This skin closes the front of a lobby robot below its lidar, whose beam sweeps 111 mm above the floor plate. Heights count from that plate, x forward from the drive axle. The base is 560 mm wide; its front lies at x 385, bowed to 1,100 mm radius, with 70 mm corners. Four posts with M3 threads end at height 87, at x 270, y 90 and x 255, y 205, both sides. Behind, a V-shaped wall runs from x 72 at the flanks to a point at x 290, rounded to 60 mm. From x 72 back, a rolled steel skirt covers the flanks. A depth camera with a 76 x 20 mm front looks out on the centreline at x 357, height 62, tilted 40 degrees up. Shoes will knock it. The shop makes 300 robots a year and cannot pay for an injection mould.

The surface slopes inward while it runs round the corners, which folded sheet cannot follow. At 300 a year a vacuum-forming plug is the affordable tool, with 3 mm ABS that gives under a knock.

The section suits the plug. A 31 mm lip leans in by 3 degrees for release, a 50-degree shoulder faces the camera squarely, and a flat floor lies at height 90, which is 21 mm under the beam. The edges have a 12 mm outside radius, so the sheet is not drawn over a sharp corner.

The floor rests on the four posts, with 3.4 mm holes for the screws. The router trims the rear edge 0.5 mm clear of the V-shaped wall and the skirt, and cuts a 78 x 22 mm window, 1 mm larger than the camera's front all round. The sheet thins where it stretches, so the corners will be under 3 mm.

The model, in OpenSCAD:

```openscad
// Nose. Lip, shoulder and floor of the lidar slot: one vacuum-formed skin.

$fn = 96;
eps = 0.1;

HALF_L = 385;
HALF_W = 280;
FRONT_R = 70;
BOW_R = 1100;
BOW_X = HALF_L - BOW_R;  // centre of the bowed front
BOW_ANGLE = asin((HALF_W - FRONT_R) / (BOW_R - FRONT_R));
CORNER_X = BOW_X + (BOW_R - FRONT_R) * cos(BOW_ANGLE);  // centre of a front corner
SKIRT_Z = 27;
LIP_Z = 58;
SLOT_FLOOR_Z = 117;
CLEAR_M3 = 3.4;
SKIN_T = 1.5;
SEAM = 0.5;  // between the covers; the formed nose cannot be one piece with the rolled skirt
// the V-shaped wall behind the lidar
SLOT_TIP_X = 72;
SLOT_ANGLE = 38;
SLOT_APEX_R = 60;
SLOT_APEX_X = SLOT_TIP_X + (HALF_W - SKIN_T) * tan(SLOT_ANGLE);
NOSE_T = 3;
NOSE_DRAFT = 3;
SHOULDER_ANGLE = 50;
NOSE_EDGE_R = 12;
NOSE_BAND = 62;
LIP_IN = (LIP_Z - SKIRT_Z) * tan(NOSE_DRAFT);
SHOULDER_IN = LIP_IN + (SLOT_FLOOR_Z - LIP_Z) / tan(SHOULDER_ANGLE);
NOSE_POSTS = [for (p = [[270, 90], [255, 205]], s = [-1, 1]) [p[0], s * p[1]]];
WINDOW_Z = 89;
WINDOW = [78, 22];  // for the depth camera

top = SLOT_FLOOR_Z - SKIRT_Z;

// The line of the slot wall's face, moved forward by ahead, out to y = reach on both sides.
function slot_vee(ahead, reach) =
    let (apex = SLOT_APEX_X + ahead / cos(SLOT_ANGLE))
    [[apex - reach * tan(SLOT_ANGLE), -reach], [apex, 0], [apex - reach * tan(SLOT_ANGLE), reach]];

// All that lies behind that line.
module behind_slot(ahead) {
    r = SLOT_APEX_R + ahead;
    offset(r = r, $fn = 192) offset(delta = -r)
        polygon(slot_vee(ahead, 2 * HALF_L));
}

// The nose's skin in section: distance in from the outline, and height above its lower edge.
function nose_line(below = 0) = [
    [-below * tan(NOSE_DRAFT), -below],
    [LIP_IN, LIP_Z - SKIRT_Z],
    [SHOULDER_IN, top],
    [NOSE_BAND, top]
];

// All that lies under the nose's line, set in by depth, down to z = -below.
module section(depth, below) {
    spare = 2 * NOSE_EDGE_R;  // keeps the rounding of the other corners out of the section
    intersection() {
        offset(r = NOSE_EDGE_R - depth, $fn = 96) offset(delta = -NOSE_EDGE_R)
            polygon(concat(nose_line(spare),
                           [[NOSE_BAND + spare, top], [NOSE_BAND + spare, -spare]]));
        translate([-1, -below]) square([NOSE_BAND + 1, top + below + 1]);
    }
}

// The section with its outline at x = r, facing outward.
module section_at(r, depth, below)
    translate([r, 0]) mirror([1, 0]) section(depth, below);

// Runs a section along the flanks from x = start and round the front, and fills its middle.
module round_the_front(start, depth = 0, below = 0) {
    hull() {
        for (side = [0, 1]) mirror([0, side, 0]) {
            translate([start, 0, 0]) rotate([90, 0, 90])
                linear_extrude(CORNER_X - start) section_at(HALF_W, depth, below);
            translate([CORNER_X, HALF_W - FRONT_R, 0])
                rotate_extrude($fn = 192) section_at(FRONT_R, depth, below);
        }
        translate([BOW_X, 0, 0]) rotate([0, 0, -BOW_ANGLE])
            rotate_extrude(angle = 2 * BOW_ANGLE, $fn = 720) section_at(BOW_R, depth, below);
    }
}

module window() {
    translate([HALF_L - LIP_IN - (WINDOW_Z - LIP_Z) / tan(SHOULDER_ANGLE), 0, WINDOW_Z - SKIRT_Z])
        rotate([0, SHOULDER_ANGLE, 0])
            linear_extrude(6 * NOSE_T, center = true)
                hull() for (s = [-1, 1])
                    translate([0, s * (WINDOW[0] - WINDOW[1]) / 2]) circle(d = WINDOW[1]);
}

module nose() {
    difference() {
        round_the_front(SLOT_TIP_X + SEAM);
        round_the_front(SLOT_TIP_X + SEAM - eps, NOSE_T, eps);
        translate([0, 0, -1]) linear_extrude(top + 2) behind_slot(SEAM);
        for (p = NOSE_POSTS)
            translate([p[0], p[1], -1]) cylinder(d = CLEAR_M3, h = top + 2);
        window();
    }
}

nose();
```
